A robot's forearm turns against its elbow housing, with a 3 mm gap between the two flat faces. Behind the gap lie a reducer and a belt. Keep dust out of them.

Datum: the axis of rotation.
- Forearm face: flat, 102 mm high and 104 mm wide, turning. Only its middle 82 mm is solid; the rest is the edge of removable covers.
- Housing face: flat, 102 × 104 mm with rounded corners, with an 88 mm opening in its middle.
- Reducer rim: 80 mm in diameter, fixed to the forearm and standing out through the gap.
- Motion: ±190°, at up to 300° a second, with frequent reversals.
- The gap varies a little with machining and paint. Drag must stay small beside a joint rated at 17 N m.
- Dry indoor air and paved yards; no washing down.
- One per robot, 30 a year.

Only dust has to be stopped, so a lip seal with a ground running face would be more than the job needs. A felt ring rubs on a plain machined face and gives way where the gap varies.

I cut it 4 mm thick for the 3 mm gap, so it is squeezed by a quarter and still touches if the gap opens a little. The bore is 78 mm and stretches over the 80 mm rim, which centres the ring while it is bonded to the solid middle of the forearm. The stretch carries the outside out by nearly the same 2 mm: cut at 101 mm, it would reach almost 103 mm and stand about 0.4 mm proud of the 102 mm faces at top and bottom. So I cut it at 99 mm: on the rim it measures about 101 mm and stays inside.

The ring rubs on the housing between the 88 mm opening and its own edge, a band 6.5 mm wide. At 300° a second that is about 0.25 m/s, slow enough for felt. The drag depends on how soft the felt is. The band has about 1,900 mm² at a mean radius of 47 mm, so with a friction of 0.3 each 0.01 MPa of pressure costs about 0.27 N m. Order soft felt that takes no more than 0.04 MPa to squeeze by a quarter: the drag then stays near 1 N m, about 6% of the joint's 17 N m. A flat ring is simply cut from sheet.

CAD program (CadQuery, mm):

```python
"""J4 seal."""

import cadquery as cq

FOREARM_H = 102
J4_OD = 80
J4_SEAL_T = 4


def ring(bore, outside, z0, z1):
    return cq.Workplane("XY", origin=(0, 0, z0)).circle(outside / 2).circle(bore / 2).extrude(z1 - z0)


# Soft felt, which takes no more than 0.04 MPa to squeeze by a quarter
seal = ring(J4_OD - 2, FOREARM_H - 3, 0, J4_SEAL_T)  # stretched over the rim, both diameters grow by about 2

result = seal
```
